Design the bracket that holds one end of a 20 mm ground rod outside a frame's side arm. Heavy sliding bridges run on the rod, and it has to come out endways when they are fitted.

Datum is the rod's axis. The arm's outer face is 27 mm inboard, with two 9 mm holes 20 above and 20 below the axis. The arm's flange lies 36 mm below. Screws come through the arm from inside and reach up to 15 mm past its face. The bridge's last stop is your side face: a 12 mm screw head meets it 20.5 mm above the axis. Along the rod you have 30 mm.

Loads are up to 400 N across the rod and 200 N along it. There are four in a unit, 160 a year, in acid mist.

The rod must slide out and yet be held against 200 N endways, so I split the bracket and pinch it. It is milled from 6061 and anodised, 25 mm along the rod, with a 20 H7 bore and a 1.5 mm slit on the outboard side only. The solid back stays whole against the arm.

An M5 screw 15 mm from the axis closes it, with 2.2 mm of wall between its hole and the bore. At about 4 kN it grips the rod with some 1 kN of friction. Its head is sunk, and its thread is in the lower half.

The back is 56 mm high. That takes two M8 threads, 17 deep, at ±20, puts metal behind the stop's screw head, and stays 8 mm above the flange. Across the rod, 400 N × 27 mm is only 11 N m for the two screws. Toward the outside the body tapers to a 20 mm nose.

The part in FreeCAD (millimetres):

```python
"""Rod clamp."""

import FreeCAD as App
import Part
from FreeCAD import Vector

PITCH = {3: 0.5, 4: 0.7, 5: 0.8, 6: 1, 8: 1.25, 10: 1.5, 12: 1, 20: 1.5}  # M12 and M20 are fine threads
CLEARANCE = {4: 4.5, 5: 5.5, 6: 6.6, 8: 9, 10: 11}
LEAD_IN = 0.5
ROD_D = 20
ARM_X = 288
ARM_T = 5
SIDE_X = 320
CLAMP_T, CLAMP_H, CLAMP_NOSE, CLAMP_SLIT, CLAMP_BOLT_Z, PINCH_X, PINCH_Z = 25, 56, 21, 1.5, 20, 15, 7
BOTH = (-1, 1)
X, Y, Z = Vector(1, 0, 0), Vector(0, 1, 0), Vector(0, 0, 1)

back, top = ARM_X + ARM_T - SIDE_X, CLAMP_H / 2
side = -CLAMP_T / 2

points = [(back, -top), (1, -top), (CLAMP_NOSE, -10), (CLAMP_NOSE, 10), (1, top), (back, top)]
profile = Part.makePolygon([Vector(x, side, z) for x, z in points + points[:1]])
clamp = Part.Face(profile).extrude(Y * CLAMP_T)

# Round the four corners toward the nose
corners = [e for e in clamp.Edges if abs(e.CenterOfMass.y) < 0.01 and e.CenterOfMass.x > 0]
clamp = clamp.makeFillet(3, corners)

cutters = [
    # Slit
    Part.makeBox(CLAMP_NOSE, CLAMP_T, CLAMP_SLIT, Vector(0, side, -CLAMP_SLIT / 2)),
    # Rod seat with its lead-in
    Part.makeCylinder(ROD_D / 2, CLAMP_T, Vector(0, side, 0), Y),
    Part.makeCone(ROD_D / 2 + LEAD_IN, ROD_D / 2, LEAD_IN, Vector(0, side, 0), Y),
]

# Tapped M8 holes in the back, each with its tap drill
for s in BOTH:
    spot = Vector(back, 0, s * CLAMP_BOLT_Z)
    cutters.append(Part.makeCylinder(8 / 2, 17, spot, X))
    cutters.append(Part.makeCylinder((8 - PITCH[8]) / 2, 17 + 3 * PITCH[8], spot, X))

# Pinch bolt: head recess, clearance down to the slit, M5 thread below it
cutters += [
    Part.makeCylinder(9.5 / 2, top - PINCH_Z, Vector(PINCH_X, 0, PINCH_Z), Z),
    Part.makeCylinder(CLEARANCE[5] / 2, PINCH_Z, Vector(PINCH_X, 0, 0), Z),
    Part.makeCylinder(5 / 2, 18, Vector(PINCH_X, 0, -18), Z),
]

for cutter in cutters:
    clamp = clamp.cut(cutter)

result = clamp.removeSplitter()
Part.show(result)
```
